This is the closed room round the beating rubber valve of a pool cleaner, and part of the load path to the hose. Stations s run up its axis.

- Frame, ABS: a socket, 42.9 mm at s 27 and narrowing 0.6° a side down to s 15; a sleeve, 55.5 mm at s 159 and widening 0.6° a side to s 171, with a keyway 5.3 mm wide. The room between widens from 44.7 mm at s 27 to 54.8 mm at s 62, and is no narrower above. The part enters from above.
- Valve: its flange seats at s 8. Three rubber ribs of 36.6 mm follow at s 11.5, 15.5 and 19.5; two should seal, the third should catch. Parts up to 35 mm wide pass with it.
- Bearing insert: enters the top, with an O-ring at s 191 for a bore of 49.2 mm, and a 6 mm dog that stops it turning.
- Nut: from s 179.5 to the top at s 195, thread 54.4 mm, pitch 3, with a ratchet in its mouth.

The hose can pull 100 N sideways at s 406. Suction inside is 0.4 bar. 60,000 a year.

Anything loose here would be knocked looser by the beat, so the chamber is ABS and is solvent-cemented into the ABS frame. Nose and band taper 0.6° over laps of 12 mm. The shoulder at s 27 stops them with 0.05 mm a side left, which the cement fills; a pointed key finds the keyway.

The nose bore is 35 mm for 9.5 mm. It squeezes two of the valve's ribs. Behind a short ramp it opens by 0.9 mm a side, and the third rib springs out there.

From the nose the bore widens steadily to 49.2 mm at the O-ring, so one long core leaves through the top. A short core forms the seat, and a split cavity forms the outside with its thread.

Under the thread two pawls click into the nut's ratchet and hold it against the beat. A notch in the mouth takes the insert's dog.

The thinnest wall is 1.6 mm, at the thread's root. If it carried the whole side pull, 100 N × 227 mm, it would see about 7 MPa.

CAD program (build123d, mm):

```python
"""Chamber. The closed room round the diaphragm; z is the station. Nose and band are cemented into the frame, and the collar screws onto its mouth."""

import math
from build123d import *

DRAFT, CORE_DRAFT = 1, 0.6
WALL, LEAD_IN = 2.5, 0.5
SLIP_PLAY = 0.15
CHAMBER_THREAD_R = 27.2
THREAD_PITCH, THREAD_DEPTH, THREAD_CREST, THREAD_FLANK = 3, 1, 0.8, 30
THREAD_TURNS, THREAD_START, THREAD_L = 3, 5, 15.5
RATCHET_H = 2.5
COLLAR_PAWL = (0.5, 0.6, 45)  # grip, land and slope of the flanks: the collar's thin skirt springs oval by the grip
SOCKET_S = 27
SLEEVE_S0 = 159
SLEEVE_LAP = 12
CHAMBER_R, SHOULDER_R, CONE_S, CONE_BLEND = 27, 22.2, 62, 10
SEAM_S, SEAM_W, SEAM_H = 70, 1.4, 0.3  # the raised seam above the cone
NOSE_S, NOSE_R, NOSE_BORE_R, SEAT_L = 8, 21.4, 17.5, 9.5
SEAT_STEP, SEAT_RAMP = 0.9, 1.2  # the diaphragm's last rib springs out behind this ramp
CHAMBER_S, MOUTH_R, BAND_R = 195, 24.6, 27.7
KEY_W, KEY_H, KEY_L = 5, 1.2, 9  # on the band: it clocks the chamber in the sleeve
CUP_FLANGE_R = 26.2
DOG_W, DOG_H = 6, 1.5  # under the flange of the bearing insert (the locator), in a notch of the chamber's mouth: it stops the insert turning
O_RING_BELOW = 4
COLLAR_S0 = CHAMBER_S - THREAD_L


def slope(length, angle=CORE_DRAFT):
    return length * math.tan(math.radians(angle))


def outline(corners, plane=Plane.XY):
    """A face through corners (u, v) or (u, v, radius)."""
    if sum(a[0] * b[1] - a[1] * b[0] for a, b in zip(corners, corners[1:] + corners[:1])) < 0:
        corners = corners[::-1]
    with BuildSketch() as sketch:
        Polygon(*[c[:2] for c in corners], align=None)
        for u, v, radius in (c for c in corners if len(c) > 2 and c[2]):
            fillet(sketch.vertices().sort_by_distance((u, v, 0))[0], radius)
    return plane * sketch.face()


def section(corners):
    """Half the section of a round piece: corners (radius, z)."""
    return outline(corners, Plane.XZ)


def helical_ridge(radius, way, z):
    """A right-hand thread ridge that starts at z, in half turns. Its crest, at radius, faces out (way 1) or in (-1)."""
    flank = [(radius - way * below, THREAD_CREST / 2 + slope(below, THREAD_FLANK)) for below in (-0.3, THREAD_DEPTH + 0.4)]
    with BuildPart() as ridge:
        profile = section([(r, half) for r, half in flank] + [(r, -half) for r, half in reversed(flank)])
        sweep(profile, Edge.make_helix(THREAD_PITCH, THREAD_PITCH / 2, radius), is_frenet=True)
    return [Pos(0, 0, z + k * THREAD_PITCH / 2) * Rot(0, 0, 180 * k) * ridge.part for k in range(2 * THREAD_TURNS)]


def nut_bore(radius, height):
    """The radius of a threaded bore, at a height above its mouth, toward which it widens."""
    return radius + SLIP_PLAY + slope(THREAD_START + THREAD_TURNS * THREAD_PITCH - height, DRAFT)


def thread_cone(radius, inward):
    """A cone inside a threaded bore: both threads' crests follow it, so that the draft costs them no depth."""
    return section([(0, 0), *[(nut_bore(radius, h) - inward, h) for h in (0, THREAD_L)], (0, THREAD_L)])


def ratchet_tooth(radius, tooth, play):
    """The plan of a pawl; with play, of the notch that it rests in."""
    grip, width, flank = tooth
    tip, land = nut_bore(radius, RATCHET_H / 2) + grip + play, (width + play) / 2
    root = radius - THREAD_DEPTH - 0.6
    foot = land + slope(tip - root, 90 - flank)
    return outline([(root, -foot), (tip, -land), (tip, land), (root, foot)])


def outside_thread(radius, tooth, z):
    """The thread above z, and under it the two pawls, each with a ramp that the nut rides onto."""
    with BuildPart() as turns:
        add(helical_ridge(radius, 1, THREAD_START))
        revolve(thread_cone(radius, SLIP_PLAY), Axis.Z, mode=Mode.INTERSECT)
    with BuildPart() as pawl:
        extrude(Pos(0, 0, -0.2) * ratchet_tooth(radius, tooth, 0), RATCHET_H + 0.2)
        ramp = [(radius, RATCHET_H), (radius + 1.5, RATCHET_H), (radius + 1.5, RATCHET_H - 1.5)]
        extrude(section(ramp), 2 * WALL, both=True, mode=Mode.SUBTRACT)
    return [Pos(0, 0, z) * part for part in (turns.part, Rot(0, 0, 90) * pawl.part, Rot(0, 0, -90) * pawl.part)]


def nose_radius(station):
    return NOSE_R - slope(SOCKET_S - station)


def band_radius(station):
    return BAND_R + slope(station - SLEEVE_S0)


def chamber_key(play, reach):
    """The key on the chamber's band, pointed to find its way; with play, its keyway in the sleeve. z is the station."""
    top, half = SLEEVE_S0 + SLEEVE_LAP, KEY_W / 2 + play
    tip = top - KEY_L - 2 * play
    face = [(-1, tip), (1, tip), (half, tip + 2), (half, top + play), (-half, top + play), (-half, tip + 2)]
    with BuildPart() as key:
        extrude(outline(face, Plane.YZ.offset(CHAMBER_R - 1)), BAND_R + reach - CHAMBER_R + 1)
    return key.part


def chamber_bore(station):
    return MOUTH_R + slope(station - CHAMBER_S + O_RING_BELOW)


def locator_dog(play):
    """The locator's dog; with play, its notch in the chamber's mouth. z is the station."""
    with BuildPart() as dog:
        with Locations((0, MOUTH_R - 1, CHAMBER_S - DOG_H - play)):
            Box(DOG_W + 2 * play, CUP_FLANGE_R - MOUTH_R + 0.8 + 4 * play, DOG_H + WALL / 2, align=(Align.CENTER, Align.MIN, Align.MIN))
    return dog.part


root, neck, seat, behind = CHAMBER_THREAD_R - THREAD_DEPTH, COLLAR_S0 - 1, NOSE_S + SEAT_L, NOSE_BORE_R + SEAT_STEP
band, band_top = SLEEVE_S0 + LEAD_IN, SLEEVE_S0 + SLEEVE_LAP
nose = [(nose_radius(NOSE_S) - LEAD_IN, NOSE_S), (nose_radius(NOSE_S + LEAD_IN), NOSE_S + LEAD_IN), (NOSE_R, SOCKET_S), (SHOULDER_R, SOCKET_S)]
seam = [(CHAMBER_R, SEAM_S - SEAM_W / 2), (CHAMBER_R + SEAM_H, SEAM_S - SEAM_W / 4), (CHAMBER_R + SEAM_H, SEAM_S + SEAM_W / 4), (CHAMBER_R, SEAM_S + SEAM_W / 2)]
outside = [*nose, (CHAMBER_R, CONE_S, CONE_BLEND), *seam, (CHAMBER_R, band), (band_radius(band + 1), band + 1), (band_radius(band_top), band_top),
           (CHAMBER_R, band_top + 1), (CHAMBER_R, neck - 1), (root, neck), (root, CHAMBER_S)]
inside = [(MOUTH_R + LEAD_IN, CHAMBER_S), (chamber_bore(CHAMBER_S - 1.5), CHAMBER_S - 1.5), (chamber_bore(CONE_S), CONE_S, 30),
          (behind + slope(SOCKET_S - seat), SOCKET_S + 1, 5), (behind, seat + SEAT_RAMP),
          (NOSE_BORE_R, seat), (NOSE_BORE_R + slope(SEAT_L - 2 * LEAD_IN), NOSE_S + 2 * LEAD_IN), (NOSE_BORE_R + LEAD_IN, NOSE_S)]
with BuildPart() as chamber:
    revolve(section(outside + inside), Axis.Z)
    add(outside_thread(CHAMBER_THREAD_R, COLLAR_PAWL, COLLAR_S0))
    add(chamber_key(0, KEY_H))
    add(locator_dog(SLIP_PLAY), mode=Mode.SUBTRACT)

result = chamber.part
```
